The parking brake of a small crawler is set by a hand lever, and this part is its handle. It continues a flat steel hub, 25 mm wide and 15 mm thick, that ends 68 mm from the pivot, and carries a push-on ball knob, sold for rods of 12, 14 or 16 mm. The brake cables pull on the hub 18 mm from the pivot; a hand's 200 N at the knob must give them at least 3 kN. To stay within the machine's width, the knob's centre may be no more than 320 mm from the pivot. People will also lean on the lever, with up to 400 N. It lives outdoors, and 400 are needed yearly.

For 3 kN at 18 mm, a hand of 200 N needs 270 mm of lever. I put the knob at 300 mm, which gives 3.3 kN and stays inside the 320 mm limit. The hub covers the first 68 mm, so the rod is 232 mm long.

The leaning load decides the thickness. 400 N at 232 mm bends the root with 93 N m. A 14 mm rod would see 344 MPa there, almost the yield of S355. At 16 mm it is 231 MPa.

So the part is plain 16 mm round bar in S355, sawn square at both ends. One end is welded to the hub, and bright bar is true enough for the knob to be pushed straight on to the other. Zinc plating keeps rust off.

The model, in OpenSCAD:

```openscad
// Brake lever rod. z = 0 is its welded end, 68 mm from the lever's pivot; z runs to the knob.

$fn = 96;

d = 16;        // diameter
length = 232;

module lever_rod(d, length) {
    cylinder(d = d, h = length);
}

lever_rod(d, length);
```
